- An outdoor cabinet's floor stops short of its left side panel. This part closes that gap, so that small things don't fall through.
- Datum: the floor's left edge, at its top face and midway front to back; x runs left.
- The floor is 1 mm sheet with a rounded edge, flat from x = -2 inward.
- Two posts stand at 245 mm in front of and behind the datum, and the part passes between them.
- The side panel's outer face is at x = 55. The panel's bottom flange hangs 2 mm above the floor's top face, and the part must slip under it.
- Load: in the worst case the floor's whole 200 N, spread along the part's outer edge.
- Wet and dry, all year; 20,000 a year.

Only 2 mm of height is free under the panel's flange, which rules out an edge folded up. One folded down would fit beyond the floor's edge, but the sum below shows that the strip does without it. A flat strip of 1.2 mm DC01 leaves 0.8 mm there.

It measures 73 x 486 mm: 20 mm lie on the floor and 53 mm reach out. That ends 2 mm inside the panel's outer face, so nothing juts out, and leaves 2 mm at each post. The strip lies below the panel, not behind it, so its 1.2 mm edge can still be seen from the side.

With 200 N along the outer edge, the arm to the flat floor is 55 mm. The moment is 11 Nm on a section of 486 x 1.2² / 6 = 117 mm³, or 94 MPa, below DC01's 140.

Three 4.2 mm holes take 4 mm blind rivets, 12 mm inside the floor's edge and 230 mm apart. Each is pulled with about 370 N in that case. The corners are rounded to 5 mm. The strip is pierced and blanked in one plane, then powder coated.

The model, in CadQuery:

```python
"""Filler strip.

Origin in the middle of the strip's inner edge, on the floor's top face,
20 mm inside the floor's left edge; x runs right, so the strip lies at negative x.
"""

import cadquery as cq

STOUT = 1.2
RIVET_HOLE = 4.2
STRIP_W, STRIP_IN, STRIP_RIVETS = 486, 330, [(338, y) for y in (-230, 0, 230)]
SIDE_X = -405

width = -SIDE_X - STRIP_IN - 2
strip = (
    cq.Workplane("XY")
    .center(-width / 2, 0)
    .rect(width, STRIP_W)
    .extrude(STOUT)
    .edges("|Z")
    .fillet(5)
)
rivet_holes = (
    cq.Workplane("XY")
    .pushPoints([(STRIP_IN - x, y) for x, y in STRIP_RIVETS])
    .circle(RIVET_HOLE / 2)
    .extrude(STOUT)
)

result = strip.cut(rivet_holes)
```
